- Sits between a push button and its tiny switch, and protects the switch from a hard thumb.
- Datum: middle of the pocket's floor in the button's underside, z down.
- Pocket: 3.3 x 2.7 mm, 0.8 deep. The pad must stay in it when the button is handled.
- Switch plunger: face 1.7 x 0.9 mm, at z 1.5 when nothing is pressed. It clicks at 2.2 N after 0.2 mm and bottoms after 0.3.
- Travel: the button stops on something solid after 0.65 mm, so the pad must yield by 0.35. The switch should then carry about 5 N.
- The click should still be felt early in the travel.
- Dry indoor use, thousands of presses.
- Quantity: 150,000 a year.

The pad is a spring: 5 N over 0.35 mm asks for about 15 N/mm. Solid EPDM rubber of 70 Shore A, 1.5 mm thick, should come near that under so small a plunger; a sample must confirm it. The click then comes after 0.2 + 2.2/15 = 0.35 mm, about half way down.

At full travel the rubber is squeezed by 0.35/1.5 = 23%. A thinner pad would be stiffer and would let the button sink, which shortens its travel.

It is a plain rectangle of 3 x 2.4 mm with 0.5 mm corners, 0.15 smaller than the pocket on each side, and stands 0.7 out of it. Being flat, it can be die cut from sheet with adhesive on one side, so it needs no mould.

The model, in build123d:

```python
"""Button pad."""

from build123d import *

WINDOW_R = 1.8
PANEL_W = 31.5
GASKET_T, GASKET_OPEN = 1.5, 28.2
TAPE_SIDE = 27
TAPE_T = 0.8
KEY_PAD = (3, 2.4)
KEY_PAD_T = 1.5
SEAL_T = 1.5
SEAL_WEB = 1.5
MESH_T = 0.1
SPEAKER_L = 20
SPEAKER_H = 15
MIC_SEAL_D = 6
MIC_SEAL_BORE = 3
CELL_W = 25
CELL_L = 30
FILM_T = 0.1
PAD_T = 2
LABEL_W = 26
LABEL_L = 15


def die_cut(size, r, thickness, opening=None, opening_r=0):
    """A flat piece with round corners, or a disc, and maybe an opening in its middle."""
    with BuildPart() as flat:
        with BuildSketch():
            for sides, corner, mode in ((size, r, Mode.ADD), (opening, opening_r, Mode.SUBTRACT)):
                if sides:
                    Circle(corner, mode=mode) if 2 * corner == sides[0] else RectangleRounded(*sides, corner, mode=mode)
        extrude(amount=thickness)
    return flat.part


FLATS = {
    "display_gasket": dict(size=(PANEL_W, PANEL_W), r=0.5, thickness=GASKET_T, opening=(GASKET_OPEN, GASKET_OPEN), opening_r=WINDOW_R),
    "display_tape": dict(size=(TAPE_SIDE, TAPE_SIDE), r=1, thickness=TAPE_T),
    "button_pad": dict(size=KEY_PAD, r=0.5, thickness=KEY_PAD_T),
    "speaker_gasket": dict(size=(SPEAKER_L, SPEAKER_H), r=1, thickness=SEAL_T,
                           opening=(SPEAKER_L - 2 * SEAL_WEB, SPEAKER_H - 2 * SEAL_WEB), opening_r=0.5),
    "speaker_mesh": dict(size=(SPEAKER_L, SPEAKER_H), r=1, thickness=MESH_T),
    "microphone_gasket": dict(size=(MIC_SEAL_D, MIC_SEAL_D), r=MIC_SEAL_D / 2, thickness=SEAL_T,
                              opening=(MIC_SEAL_BORE, MIC_SEAL_BORE), opening_r=MIC_SEAL_BORE / 2),
    "microphone_mesh": dict(size=(MIC_SEAL_D, MIC_SEAL_D), r=MIC_SEAL_D / 2, thickness=MESH_T),
    "cell_insulator": dict(size=(CELL_W - 1, CELL_L - 1), r=1, thickness=FILM_T),
    "cell_pad": dict(size=(CELL_W - 2, CELL_L - 2), r=1, thickness=PAD_T),
    "rating_label": dict(size=(LABEL_W, LABEL_L), r=1, thickness=FILM_T),
}

result = die_cut(**FLATS['button_pad'])
```
